Hot air at 2.5 bar leaves a diesel's turbocharger upward and must reach a charge cooler, whose stub faces back toward the engine 915 mm ahead of the compressor's outlet, 105 mm further outboard and 350 mm higher. Both stubs are 101.6 mm in diameter; flexible hoses rated at 250 °C bridge a 10 mm gap at each end, lap 45 mm over the pipe and grip behind a separate ring of 102 mm bore, because the engine moves on rubber mounts and the cooler does not. A lagged exhaust of 242 mm diameter stands upright 360 mm ahead of the outlet and 100 mm inboard of it, from 130 to 507 mm above it, and the yearly need is 300 pipes.

The exhaust decides the route. After rising from the compressor, a pipe aimed straight at the cooler would run about 31 mm into the lagging. This one swings outboard first, by 15°, and straightens only beyond the nearest point, which leaves 18 mm.

So there are two bends, one of 90° and one of 15°. Both have a 200 mm radius, about twice the diameter, so one set of tools bends them over a mandrel. The pipe is one piece, about 1.17 m along its axis, without a joint under pressure.

I chose 304 stainless because the air is hot and goes on to the engine, where scale or rust would do harm. The tube matches the stubs at 101.6 mm, with a 3 mm wall. Pressure does not decide that wall: 0.25 x 95.6 / (2 x 3) = 4 MPa.

Pressure does push the pipe out of its hoses, with 0.25 x 8,107 = 2,030 N. The ends are therefore straight and round, so that the rings can be welded on.

The model, in FreeCAD:

```python
"""Hot charge pipe.

The origin is the centre of its lower end, 10 mm above the compressor's outlet;
x points ahead to the cooler, y inboard and z up.
"""

import math
import FreeCAD as App
import Part
from FreeCAD import Vector

Z = Vector(0, 0, 1)
FRONT = -1
MEMBER_TOP = 440
MOUNT_H = 70
SAE_X, SHAFT_H = -770, 400
AXIS_Z = MEMBER_TOP + MOUNT_H + SHAFT_H
TURBO_OUT = Vector(570, -440, 580)
CHARGE_D = 101.6
COOLER_STUB_X = 715
COOLER_STUB_Y = 545
COOLER_STUB_Z = 1840


def piped(points, d, wall, bend):
    """Tube along straight runs with bends of one radius."""
    edges = []
    start = points[0]
    for before, corner, after in zip(points, points[1:], points[2:]):
        u = (corner - before).normalize()
        v = (after - corner).normalize()
        half = u.getAngle(v) / 2
        reach = bend * math.tan(half)
        inward = (v - u).normalize()
        arc_start = corner - u * reach
        arc_mid = corner + inward * (bend / math.cos(half) - bend)
        arc_end = corner + v * reach
        edges.append(Part.LineSegment(start, arc_start).toShape())
        edges.append(Part.Arc(arc_start, arc_mid, arc_end).toShape())
        start = arc_end
    edges.append(Part.LineSegment(start, points[-1]).toShape())
    path = Part.Wire(edges)

    def rod(radius):
        section = Part.Circle(points[0], points[1] - points[0], radius)
        return path.makePipeShell([Part.Wire(section.toShape())], True, False)

    return rod(d / 2).cut(rod(d / 2 - wall))


ENGINE = Vector(SAE_X, 0, AXIS_Z)
turbo_out = ENGINE + TURBO_OUT
PIPE_GAP = 10
PIPE_T = 3
CHARGE_BEND = 200
HOT_ROUTE = [
    turbo_out + Z * PIPE_GAP,
    Vector(turbo_out.x, turbo_out.y, COOLER_STUB_Z),
    Vector(190, FRONT * COOLER_STUB_Y, COOLER_STUB_Z),
    Vector(COOLER_STUB_X - PIPE_GAP, FRONT * COOLER_STUB_Y, COOLER_STUB_Z),
]

result = piped([p - HOT_ROUTE[0] for p in HOT_ROUTE], CHARGE_D, PIPE_T, CHARGE_BEND)
Part.show(result)
```
